- Underside of a walking toy's foot: it carries two wheels and a pawl, and fits under the foot's shell.
- Datum: the floor under the ankle; x rearward, z up.
- Front wheel: 14 mm, axle at (-31.5, 7). Rear wheel: 16 mm, axle at (12, 8). Both have treads 5.4 mm wide and hubs up to 5.4 mm from the middle, on 2 mm axles 14 mm long that turn with them.
- Pawl: 2 mm pivot, 14 mm long, at (18.3, 15.5).
- Foot: bosses for 2 mm screws at x -20.5 and 0.5, with faces at z 8.0; walls at the heel 17.4 mm apart at z 1 and leaning in 3.5 degrees each, whose inside ends at x 23. It holds axles and pivot down.
- One sole may carry the whole toy, 2.3 N, on hard floors.
- 400,000 a year.

All seats open upward, so axles and pawl drop in and the foot becomes their lid. No axle has to be threaded through a hole.

The sole is an ABS plate 1.4 mm thick whose top meets the screw bosses at z 8.0. The axles lie near the plate's own height, so cradles hang below it and leave 1.5 mm under each axle's seat. Upstands carry the sides of the rear seats, and reach up to the pawl's pivot.

Seats are 2.2 mm wide for the 2 mm axles and pivot. The axles' seats are 14.4 mm long with closed ends, which take the side thrust with 0.2 mm of play at each end. A hub that reaches 5.4 mm from the middle has the same 0.2 mm to the sole, so it may rub there as well; only a shorter one surely runs clear. Windows give each tread 0.5 mm at either side and 0.6 mm at front and rear.

The mould parts at the plate's underside. The seats open along the pull, so the cavity forms them without slides.

The part in FreeCAD (millimetres):

```python
"""Sole. Carries the axles and the pawl in open seats, which the foot closes."""

import math
import FreeCAD as App
import Part
from FreeCAD import Vector

SIDE = App.Placement(Vector(0, 0, 0), App.Rotation(Vector(1, 0, 0), 90))
PLAN = App.Placement()
PLAY = 0.2  # running clearance of moulded pieces
PIN_D = 2.0  # steel shafts, axles and hinge pins
SCREW_CLEAR = 2.3


def both_sides(points):
    """A plan outline from its half."""
    return [(p[0], -p[1], *p[2:]) for p in points] + points[::-1]


SOLE_Z, SOLE_T = 6.6, 1.4
FRONT_WHEEL, FRONT_WHEEL_D = (-31.5, 7.0), 14.0
REAR_WHEEL, REAR_WHEEL_D = (12.0, 8.0), 16.0
TREAD_HALF, HUB_HALF, AXLE_HALF = 2.7, 5.4, 7.0
PAWL_PIVOT = (18.3, 15.5)  # above the line of the tooth's push, which so draws the pawl in
SOLE_SCREWS = [-20.5, 0.5]


def contour(points, height, on):
    """The wire of an outline (x, y, radius) with its corners rounded, at a height over the plane."""
    corners = [on.multVec(Vector(p[0], p[1], height)) for p in points]
    bends = []
    for k, corner in enumerate(corners):
        radius = points[k][2] if len(points[k]) > 2 else 0
        if not radius:
            bends.append((corner, corner, corner))
            continue
        before = (corners[k - 1] - corner).normalize()
        after = (corners[(k + 1) % len(corners)] - corner).normalize()
        half = before.getAngle(after) / 2
        take = radius / math.tan(half)
        crown = corner + (before + after).normalize() * (radius / math.sin(half) - radius)
        bends.append((corner + before * take, crown, corner + after * take))
    edges = []
    for (start, crown, end), following in zip(bends, bends[1:] + bends[:1]):
        if (end - start).Length > 1e-6:
            edges.append(Part.Arc(start, crown, end).toShape())
        if (following[0] - end).Length > 1e-6:
            edges.append(Part.LineSegment(end, following[0]).toShape())
    return Part.Wire(edges)


def slab(points, start, end, on=SIDE):
    """An extrusion from the height start to end."""
    return Part.Face(contour(points, start, on)).extrude(on.Rotation.multVec(Vector(0, 0, end - start)))


def post(a0, a1, b0, b1, start, end, draft):
    """An upright block, drafted on all four sides."""
    levels = []
    for z, inset in ((start, 0), (end, (end - start) * math.tan(math.radians(draft)))):
        levels.append(Part.makePolygon([
            Vector(a0 + inset, b0 + inset, z),
            Vector(a1 - inset, b0 + inset, z),
            Vector(a1 - inset, b1 - inset, z),
            Vector(a0 + inset, b1 - inset, z),
            Vector(a0 + inset, b0 + inset, z),
        ]))
    return Part.makeLoft(levels, True, True)


def paired(shape):
    return [shape, shape.mirror(Vector(0, 0, 0), Vector(0, 1, 0))]


def axle_seats():
    """Slots with a round bottom, open at the top."""
    seats = []
    r = (PIN_D + PLAY) / 2
    for (x, z), end in ((FRONT_WHEEL, PLAY), (REAR_WHEEL, PLAY), (PAWL_PIVOT, 1.2)):
        outline = [(x - r, z - r, r), (x + r, z - r, r), (x + r, z + 5), (x - r, z + 5)]
        seats.append(slab(outline, -AXLE_HALF - end, AXLE_HALF + end))
    return seats


top = SOLE_Z + SOLE_T
sole = slab(both_sides([(-42, 5, 2), (-36, 8.4), (-6, 8.4), (-2, 8.1), (21.4, 8.1, 1), (22.2, 5.5, 1)]), SOLE_Z, top, on=PLAN)

bosses = []
for x, z in (FRONT_WHEEL, REAR_WHEEL):
    bosses += paired(slab([(x - 5.5, SOLE_Z + 0.1), (x - 3, z - 2.6, 3), (x + 3, z - 2.6, 3), (x + 5.5, SOLE_Z + 0.1)], HUB_HALF + PLAY, 8.1))
for (x, z), length, half in ((REAR_WHEEL, 4.6, 8.0), (PAWL_PIVOT, 4.4, 7.5)):
    bosses += paired(post(x - length / 2, x + length / 2, HUB_HALF + PLAY, half, SOLE_Z + 0.5, z + PIN_D / 2, 0.5))
sole = sole.multiFuse(bosses).removeSplitter()

openings = []
for (x, z), diameter in ((FRONT_WHEEL, FRONT_WHEEL_D), (REAR_WHEEL, REAR_WHEEL_D)):
    length, half = diameter + 1.2, TREAD_HALF + 0.5
    openings.append(Part.makeBox(length, 2 * half, 10, Vector(x - length / 2, -half, 2)))
    half = HUB_HALF + PLAY
    openings.append(Part.makeBox(10, 2 * half, 10, Vector(x - 5, -half, 2)))
openings += axle_seats()
openings += [Part.makeCylinder(SCREW_CLEAR / 2, 10, Vector(x, 0, 2)) for x in SOLE_SCREWS]
for opening in openings:
    sole = sole.cut(opening)

result = sole.removeSplitter()
Part.show(result)
```
